- Carries a battery between a hopping robot's two leg plates, and takes the leg's end-of-stroke blow.
- Datum: z = 0 is the underside of a separate metal stop bar, 36 x 16 x 3 mm, lying across the leg's axis.
- Plates: inner faces 37 mm apart, M2 clearance holes at y = ±17, z = -1.
- Battery: 27 x 60 x 29 mm, underside at z = 4, slid in from the rear (+y). A cable tie at z = 14 to 17.6, round the plates and the pack's ends, then holds it, with foam pads on top. Its balance plug, 14.8 x 5.7 mm, needs parking in front.
- Blow: 400 N upward on the bar's middle; the bar bends slightly.
- A rubber buffer, 12 mm across and 6 mm high, is stuck under the bar's middle. A hook, reaching y = ±37.4, rises to z = -6 as the leg meets the buffer, and further as the blow squeezes it.
- In front: a 32 x 21 mm circuit board with two M2 holes 25 mm apart, and a 4.6 mm aerial whose tip hangs at (-10.5, -36.5, 11.3) and needs holding.
- Leads must be held at x = 0 past propellers turning at z = 21.
- Five a year.

So many small holders around one battery would be several brackets in metal. At five a year a single sintered PA12 piece does it, with the floor lying in the layers.

The blow must miss the battery. The bar slides in from the side through a slot and bears up against the side walls only. Above its middle the floor is cut away, leaving 1 mm under the pack for it to bend. On about 134 mm² of nylon, 400 N is 3 MPa. It leaves through four M2 screws, 100 N each, into inserts in side rails 6 mm square.

The floor is 2 mm thick with two windows. Fences and a front lip locate the battery, and the rear is open; the cable tie, just above the fences, keeps the pack from sliding out. The circuit board hangs on a 5 mm apron that starts at y = -39, which clears the hook by 1.6 mm.

On the apron stands a 5 mm mast, 28 mm tall, for tying the leads past the blades. A pocket takes the balance plug, and a cup 5 mm deep, with a drain, holds the aerial's tip.

The model, in CadQuery:

```python
"""Battery tray. The stop bar's underside is z = 0."""

import cadquery as cq

UP = (True, True, False)
SIDES = (-1, 1)
INSERT_D = 3
INSERT_HOLE = 4.6
LEAD_IN = 0.3
PRINT_PLAY = 0.3  # printed part that slides on its mate
STROKE = 85  # ends at the rubber buffer under the stop bar
REBOUND_T = 2.5
HOOK_H = 10.5
BLOCK_H = 13
LEG_Z, GUIDE_SPAN, LEG_GAP = 152, 57, 37  # lower end, block to block, between the plates
UPPER_HOOK_Z = LEG_Z + GUIDE_SPAN + BLOCK_H + REBOUND_T
PLATE_L = 209
FRAME_Z, FRAME_T = LEG_Z + PLATE_L, 3
FRAME_TOP = FRAME_Z + FRAME_T
PCB_T = 1.6
BUFFER_H = 6
STOP_W = 16
STOP_T = 3
STOP_GAP = 1
TRAY_Z, TRAY_T = UPPER_HOOK_Z + HOOK_H + STROKE + BUFFER_H, 2
BAY_Z = TRAY_Z + STOP_T + STOP_GAP
TRAY_RAIL_W, TRAY_RAIL_H, TRAY_RAIL_L, TRAY_SCREW_Y = 6, 6, 40, 17
TRAY_FENCE_H, TRAY_LIP_H, TRAY_LIP_T, TRAY_WINDOW_W, TRAY_WINDOW_L, TRAY_WINDOW_Y = 9, 3, 2, 20, 14, 19.5
APRON_Y, APRON_T = -39, 5  # holds the circuit board, a regulator, ahead of the rising hook
MAST_D = 5
MAST_H = 28
MAST_Y = APRON_Y - APRON_T / 2
AERIAL_CUP_D, AERIAL_CUP_DEEP, AERIAL_DRAIN_D = 8.6, 5, 2.5  # keeps the aerial from the blades, and the plugged-in radio that it hangs from from dropping out
BALANCE_PITCH = 2.5
BALANCE_RIM = 2.4
BALANCE_T = 5.7
BALANCE_L = 7.8
BALANCE_X = 16
BALANCE_WALL = 1.2
PAYLOAD_CELLS = 4
BALANCE_Y = APRON_Y + BALANCE_T / 2 + PRINT_PLAY
PAYLOAD_BATTERY = (27, 60, 29)  # four cells on edge
REGULATOR_W = 32
REGULATOR_X = 10
REGULATOR_Z = TRAY_Z - 12
REGULATOR_HOLES = ((-12.5, 7), (12.5, 7))
POST_L = 43
STANDOFF_L = 22
DECK_Z = FRAME_TOP + POST_L + STANDOFF_L
PC_W = 63
PC_HANGER_L = 10
PORT_BOARD_Z = DECK_Z - PC_HANGER_L - PCB_T
USB_X = -11.5
USB_Z = 3.3
ELBOW, ELBOW_DROP = (15, 10, 15), 3.5
STICK_L = 30
STICK_NECK = 12
SMA_L = 7
AERIAL_D = 4.6
AERIAL_L = 25
TRAY_SCREW_Z = BAY_Z - TRAY_T - TRAY_RAIL_H / 2
USB_LEVEL = PORT_BOARD_Z + PCB_T + USB_Z
AERIAL_X, AERIAL_Y = USB_X + 1, -(PC_W + ELBOW[1]) / 2
AERIAL_Z = USB_LEVEL - ELBOW_DROP - ELBOW[2] / 2 - STICK_NECK - STICK_L - SMA_L


def balance_width(cells):
    return cells * BALANCE_PITCH + 2 * BALANCE_RIM


room_w, room_l = PAYLOAD_BATTERY[0] + 2 * PRINT_PLAY, PAYLOAD_BATTERY[1] + 2 * PRINT_PLAY
floor, end, cup_floor = BAY_Z - TRAY_Z, room_l / 2 + TRAY_LIP_T, AERIAL_Z - AERIAL_L - PRINT_PLAY - TRAY_Z
under, apron_foot = floor - TRAY_T, REGULATOR_Z + REGULATOR_HOLES[0][1] - INSERT_D - TRAY_Z
pocket_w, pocket_l = balance_width(PAYLOAD_CELLS) + 2 * PRINT_PLAY, BALANCE_T + 2 * PRINT_PLAY
fence = [(end, under), (end, floor + TRAY_LIP_H), (TRAY_SCREW_Y, floor + TRAY_FENCE_H)]

tray = (
    cq.Workplane("YZ")
    .polyline(fence + [(-y, z) for y, z in reversed(fence)])
    .close()
    .extrude(LEG_GAP / 2, both=True)
    .edges("|Z")
    .fillet(TRAY_LIP_T)
)
# open at the rear, where the battery slides in
tray = tray.cut(
    cq.Workplane("XY", origin=(0, TRAY_LIP_T, floor)).box(room_w, 2 * end, TRAY_FENCE_H, centered=UP)
)
windows = (
    cq.Workplane("XY")
    .pushPoints([(0, s * TRAY_WINDOW_Y) for s in SIDES])
    .rect(TRAY_WINDOW_W, TRAY_WINDOW_L)
    .extrude(floor)
    .edges("|Z")
    .fillet(3)
)
tray = tray.cut(windows)
rails = (
    cq.Workplane("XY", origin=(0, 0, under))
    .pushPoints([(s * (LEG_GAP - TRAY_RAIL_W) / 2, 0) for s in SIDES])
    .rect(TRAY_RAIL_W, TRAY_RAIL_L)
    .extrude(-TRAY_RAIL_H)
)
tray = tray.union(rails)
# the stop bar slides in from the side
tray = tray.cut(
    cq.Workplane("XY", origin=(0, 0, -PRINT_PLAY)).box(
        LEG_GAP, STOP_W + PRINT_PLAY, STOP_T + PRINT_PLAY, centered=UP
    )
)
# and has room to bend under the battery
tray = tray.cut(cq.Workplane("XY").box(room_w, STOP_W + PRINT_PLAY, floor, centered=UP))
for s in SIDES:
    tray = tray.cut(
        cq.Workplane("YZ", origin=(s * LEG_GAP / 2, 0, 0))
        .pushPoints([(t * TRAY_SCREW_Y, TRAY_SCREW_Z - TRAY_Z) for t in SIDES])
        .circle(INSERT_D / 2)
        .extrude(-s * INSERT_HOLE)
    )

shelf = (
    cq.Workplane("XY", origin=(0, 0, under))
    .polyline([(AERIAL_X, -room_l / 2), (AERIAL_X, APRON_Y), (BALANCE_X, APRON_Y), (BALANCE_X, -room_l / 2)])
    .close()
    .extrude(TRAY_T)
)
apron = (
    cq.Workplane("XZ", origin=(0, APRON_Y, 0))
    .center(REGULATOR_X, (floor + apron_foot) / 2)
    .rect(REGULATOR_W, floor - apron_foot)
    .extrude(APRON_T)
)
apron_holes = (
    cq.Workplane("XZ", origin=(0, APRON_Y, 0))
    .pushPoints([(REGULATOR_X + x, REGULATOR_Z - TRAY_Z + y) for x, y in REGULATOR_HOLES])
    .circle(INSERT_D / 2)
    .extrude(APRON_T)
)
mast = (
    cq.Workplane("XY", origin=(0, MAST_Y, floor))
    .circle(MAST_D / 2)
    .extrude(MAST_H)
    .faces(">Z")
    .edges()
    .chamfer(2 * LEAD_IN)
)
tray = tray.union(shelf).union(apron.cut(apron_holes)).union(mast)

tray = tray.union(
    cq.Workplane("XY", origin=(BALANCE_X, BALANCE_Y, 0)).box(
        pocket_w + 2 * BALANCE_WALL, pocket_l + 2 * BALANCE_WALL, floor + TRAY_LIP_H, centered=UP
    )
)
tray = tray.cut(
    cq.Workplane("XY", origin=(BALANCE_X, BALANCE_Y, BALANCE_WALL)).box(pocket_w, pocket_l, BALANCE_L, centered=UP)
)

cup_top = cup_floor + AERIAL_CUP_DEEP
tray = tray.union(
    cq.Workplane("XY", origin=(AERIAL_X, AERIAL_Y, under)).circle(AERIAL_CUP_D / 2).extrude(cup_top - under)
)
tray = (
    tray.copyWorkplane(cq.Workplane("XY", origin=(AERIAL_X, AERIAL_Y, cup_top)))
    .cskHole(AERIAL_DRAIN_D, AERIAL_D + 2 * PRINT_PLAY + 4 * LEAD_IN, 90)
    .cut(
        cq.Workplane("XY", origin=(AERIAL_X, AERIAL_Y, cup_floor))
        .circle(AERIAL_D / 2 + PRINT_PLAY)
        .extrude(AERIAL_CUP_DEEP)
    )
)

result = tray
```
